Between a 20-tooth belt wheel and the ball bearing next to it there are 3.0 mm to fill. Whatever goes there must stop the belt from running off the wheel and pass the clamping of the shaft's end screw from the bearing's inner ring to the wheel.

Datum is the wheel's end face. The wheel is 30.7 mm over its tips, and the belt's back runs at 34.5 mm. The shaft is 9.99 mm across here. The bearing is a 6800; its inner ring is 12.9 mm across at the face, and its outer ring starts at 13.1. A link plate, which turns at another speed, begins 2.0 mm from the datum and has a 16 mm hole in front of the bearing. Dust from the belt should stay out of that hole. Five a year.

Two diameters solve this. The disc is 35 mm across, just over the belt's back, and 1.8 mm thick, which leaves 0.2 mm to the link plate. So narrow a gap also shields the bearing behind it from belt dust.

From the disc a boss of 12.6 mm reaches through the plate's 16 mm hole to the bearing, 3.0 mm from the wheel. It stays inside the inner ring's 12.9 mm and cannot rub on the outer ring.

The bore is 10.1 mm, so the piece slides off by hand with the wheel. I turn it in 7075.

The model, in CadQuery:

```python
"""Pinion flange. The wheel's end face lies at z = 45, and the bearing beyond it toward +z."""

import cadquery as cq

B6800 = (10, 19, 5)
LEAD_IN = 0.3
LOWER_Z = (24, 45, 46)  # the wheel's end faces lie at 24 and 45; the third level is not used here
OUTER_LINK_Z = (47, 53)
UPPER_RECESS = (35, 80)

SPACER_10 = 12.6
OUTER_BEARING_Z = OUTER_LINK_Z[1] - B6800[2]
FLANGE_FACE = OUTER_LINK_Z[0] - 0.2  # it shields the outer link's bearing

result = (
    cq.Workplane("XY", origin=(0, 0, LOWER_Z[1]))
    .circle(UPPER_RECESS[0] / 2)
    .extrude(FLANGE_FACE - LOWER_Z[1])
    .edges("%CIRCLE")
    .chamfer(LEAD_IN)
    .faces(">Z")
    .workplane()
    .circle(SPACER_10 / 2)
    .extrude(OUTER_BEARING_Z - FLANGE_FACE)
    .faces(">Z")
    .workplane()
    .hole(2 * 5.05)
    .faces("<Z")
    .edges(cq.selectors.RadiusNthSelector(0))
    .chamfer(LEAD_IN)
    .faces(">Z")
    .edges(cq.selectors.RadiusNthSelector(0))
    .chamfer(0.2)
)
```
